- Lower body of a 90 kg wheeled outdoor robot; it carries everything else. Rain and road grit.
- Datum: floor, midway between the axles; x across, y along, z up, in mm.
- Four axle units: flanges on x = ±180, centres at y = ±210, z = 127; 88 spigot, four M8 on a 108 circle. Separate 8 mm pads are welded behind them.
- Separate end walls, 2 thick, outer faces at y = ±325.
- Shelf and head support stand at z = 245: M6 points at x = ±165, y = -215, -120, -60, 0, 215.
- Outer skirts: M5 points on both sides at y = ±100 and ±304, z = 221.
- Motor drivers inside: M4 at y = ±65, z = 188 and 208.
- Drain valves, 10 mm, at (-140, -290) and (140, 290); earth stud M5 at (-165, 290).
- Each wheel: 220 N up, 75 outside the wall, and 155 N sideways at the floor; three times that on bumps.
- Keep above z = 55. 200 a year.

Each wheel bends the side wall with 220 × 0.075 + 155 × 0.127 = 36 N m on smooth ground, so I want deep walls that are one piece with the floor. A channel folded from a single 2 mm S235 blank gives that with four bends and no long seams to weld or seal. It is laser-cut, and powder-coated once the weldment is complete.

It is 360 wide outside, from z = 60 to 245, and 646 long, which leaves 2 mm at each end for the walls.

The top edges turn inward by 32 mm. That stiffens them, and gives the shelf and the head support a flat seat. M6 clinch nuts go under it in 8.7 mm holes, because 2 mm of steel is too thin to tap.

The axle bores are 88.6, so the spigots pass with 0.3 all round, and the M8 screws have 9 mm holes. The skirt points are 6.4 mm holes for M5 clinch nuts. All holes are cut in the flat.

The model, in build123d:

```python
"""Tub."""

import math
from build123d import *

TYRE_D = 254
WHEELBASE = 420
AXLE_Z = TYRE_D / 2
TUB_X, TUB_Y, TUB_Z, TUB_TOP, TUB_T, TUB_LIP = 180, 325, 60, 245, 2, 32  # half width, half length
TUB_DRAINS, DRAIN_D = [(-140, -290), (140, 290)], 10
EARTH_STUD = (-165, 290)
SPIGOT_D = 88
HOUSING_PCD = 108
DRIVER_Z = 198
DRIVER_GRID = (130, 20)
SKIRT_SCREWS = [(y, 221) for y in (-304, -100, 100, 304)]
LIP_X = 165  # the row of nuts in the tub's lips
SHELF_EARS = 215
PAN_Y = -60
CLEAR = {2.5: 2.9, 3: 3.4, 4: 4.5, 5: 5.5, 6: 6.6, 8: 9}
CLINCH = {4: (5.4, 7.9, 2), 5: (6.4, 8.7, 2), 6: (8.7, 11, 4)}  # hole, body, height
DOWN = (Align.CENTER, Align.CENTER, Align.MAX)
FLIP = Rot(180, 0, 0)


def frame(origin, x_dir, z_dir):
    return Plane(origin, x_dir, z_dir).location


def grid(across, along):
    return [(x * across / 2, y * along / 2) for x in (-1, 1) for y in (-1, 1)]


def circle_of(diameter, count=4, start=45):
    angles = [math.radians(start + 360 * k / count) for k in range(count)]
    return [(diameter / 2 * math.cos(a), diameter / 2 * math.sin(a)) for a in angles]


def spots(face, points, z=0):
    """Places on a face, its z pointing out of the work."""
    return [face * Pos(x, y, z) for x, y in points]


def beneath(face, points, z=0):
    """The same places, seen from the other side."""
    return [place * FLIP for place in spots(face, points, z)]


def drill(places, d, depth):
    with Locations(*places):
        Cylinder(d / 2, depth, align=DOWN, mode=Mode.SUBTRACT)


def bent_strip(points, t, r):
    """Section of a bent sheet: the points follow one skin, and the metal lies to their left."""
    points = [Vector(p) for p in points]
    ways = [(b - a).normalized() for a, b in zip(points, points[1:])]
    lefts = [Vector(-w.Y, w.X) for w in ways]
    mitres = [lefts[0], *((a + b) / (1 + a.dot(b)) for a, b in zip(lefts, lefts[1:])), lefts[-1]]
    others = [p + m * t for p, m in zip(points, mitres)]
    with BuildSketch() as section:
        Polygon(*others, *points[::-1], align=None)
        for k in range(1, len(points) - 1):
            pair = (others[k], points[k]) if ways[k - 1].cross(ways[k]).Z > 0 else (points[k], others[k])
            for corner, radius in zip(pair, (r, r + t)):
                fillet(section.vertices().sort_by_distance(corner)[0], radius)
    return section.sketch


HERE = Location()
CORNERS = [(sx, sy) for sy in (-1, 1) for sx in (-1, 1)]
WHEELS = [frame((sx * TUB_X, sy * WHEELBASE / 2, AXLE_Z), (0, -sy, 0), (sx, 0, 0)) for sx, sy in CORNERS]
SIDES = [frame((s * TUB_X, 0, 0), (0, s, 0), (s, 0, 0)) for s in (-1, 1)]
DRIVERS = [side * Pos(0, DRIVER_Z) for side in SIDES]
SKIRT_NUTS = [place for side in SIDES for place in spots(side, SKIRT_SCREWS)]
PEDESTAL_HOLES = [(x, y) for x in (-LIP_X, LIP_X) for y in (-60, 0, 60)]
SHELF_HOLES = grid(2 * LIP_X, 2 * SHELF_EARS)
LIP_NUTS = sorted([(x, y + PAN_Y) for x, y in PEDESTAL_HOLES] + SHELF_HOLES)
EARTH = Pos(*EARTH_STUD, TUB_TOP)

x, lip = TUB_X, TUB_X - TUB_LIP
section = bent_strip([(-lip, TUB_TOP), (-x, TUB_TOP), (-x, TUB_Z), (x, TUB_Z), (x, TUB_TOP), (lip, TUB_TOP)], TUB_T, TUB_T)
with BuildPart() as tub:
    extrude(Plane.XZ * section, amount=TUB_Y - TUB_T, both=True)
    drill(WHEELS, SPIGOT_D + 0.6, TUB_T)
    drill([place for wheel in WHEELS for place in spots(wheel, circle_of(HOUSING_PCD))], CLEAR[8], TUB_T)
    drill([place for driver in DRIVERS for place in spots(driver, grid(*DRIVER_GRID))], CLEAR[4], TUB_T)
    drill(SKIRT_NUTS, CLINCH[5][0], TUB_T)
    drill(spots(HERE, LIP_NUTS, TUB_TOP), CLINCH[6][0], TUB_T)
    drill([EARTH], 5, TUB_T)
    drill(beneath(HERE, TUB_DRAINS, TUB_Z), DRAIN_D, TUB_T)

result = tub.part
```
